The lower jaw of a rubbish grab has a row of 25 mm round fingers. The three in the middle cannot start at the jaw's shaft: a cylinder's eye and its pin, which is drawn out sideways, need everything within 110 of the shaft's axis. Design these three.

From the shaft's axis, x along the fingers' roots and y toward the catch:
- A cross plate, 12 thick, begins at x 115, with a 25.4 hole on y 0 for each finger.
- A flat bar, 30 wide, ties the whole row together on the catch side. Its face against the fingers is centred at x 338, y 59.
- The tip belongs at x 680, y 360, in line with the rest.

A jammed branch may load each tip with 1,080 N. Constant scraping, silt and water. 36 a year.

I stay with 25 mm round bar, so that the finger fits the cross plate's hole and wears like the rest of the row. S355 bends cold and welds without preheating.

The bar starts at 110, just outside the cylinder's room. Its first 5 are chamfered and stick out behind the cross plate, which leaves an edge for the weld. It runs straight for 140, bends 43° toward the catch on a radius of 110, and runs straight for 485 to the tip. The bend lies before the tie bar, so the bar sits on a straight part.

Beyond the tie bar 440 stands free: 1,080 N × 0.44 m = 475 Nm, or 310 MPa in this section, against a yield of 345.

The tip has the same 5 mm chamfer. It is blunt enough not to catch on steelwork, but still enters matted weed. Some 708 of bar makes one.

CAD program (build123d, mm):

```python
"""Short comb tine. The origin is on the shaft's axis, with x as in the brief; the catch lies toward -y here."""

import math
from build123d import *

tine_d = 25
tine_point = 5
tie_x = 115
comb_legs = [(250, -43, 110), (485, 0, 0)]


def polar(r, degrees):
    return r * math.cos(math.radians(degrees)), r * math.sin(math.radians(degrees))


def run(legs, start=(0, 0), heading=0):
    """The edges of a line of straights and bends: (straight, angle, radius), left turns positive."""
    at, edges = Vector(*start), []
    for straight, angle, r in legs:
        if straight:
            edges.append(Edge.make_line(at, at + Vector(*polar(straight, heading))))
            at = edges[-1] @ 1
        if angle:
            side = math.copysign(90, angle)
            centre = at + Vector(*polar(r, heading + side))
            edges.append(Edge.make_three_point_arc(at, *(centre + Vector(*polar(r, heading - side + angle * f)) for f in (0.5, 1))))
            at, heading = edges[-1] @ 1, heading + angle
    return edges


def bent_rod(d, legs, start=(0, 0), heading=0):
    path = Wire(run(legs, start, heading))
    with BuildSketch(Plane(path @ 0, z_dir=path % 0)) as section:
        Circle(d / 2)
    sweep(section.sketch, path)


def from_root(legs, start):
    """A tine's line, begun so far from the shaft's axis."""
    return [(legs[0][0] - start, *legs[0][1:]), *legs[1:]]


def tine(legs, start):
    bent_rod(tine_d, from_root(legs, start), (start, 0))
    chamfer([e for f in faces().filter_by(GeomType.PLANE) for e in f.edges()], tine_point)


short_root = tie_x - tine_point

with BuildPart() as part:
    tine(comb_legs, short_root)

result = part.part
```
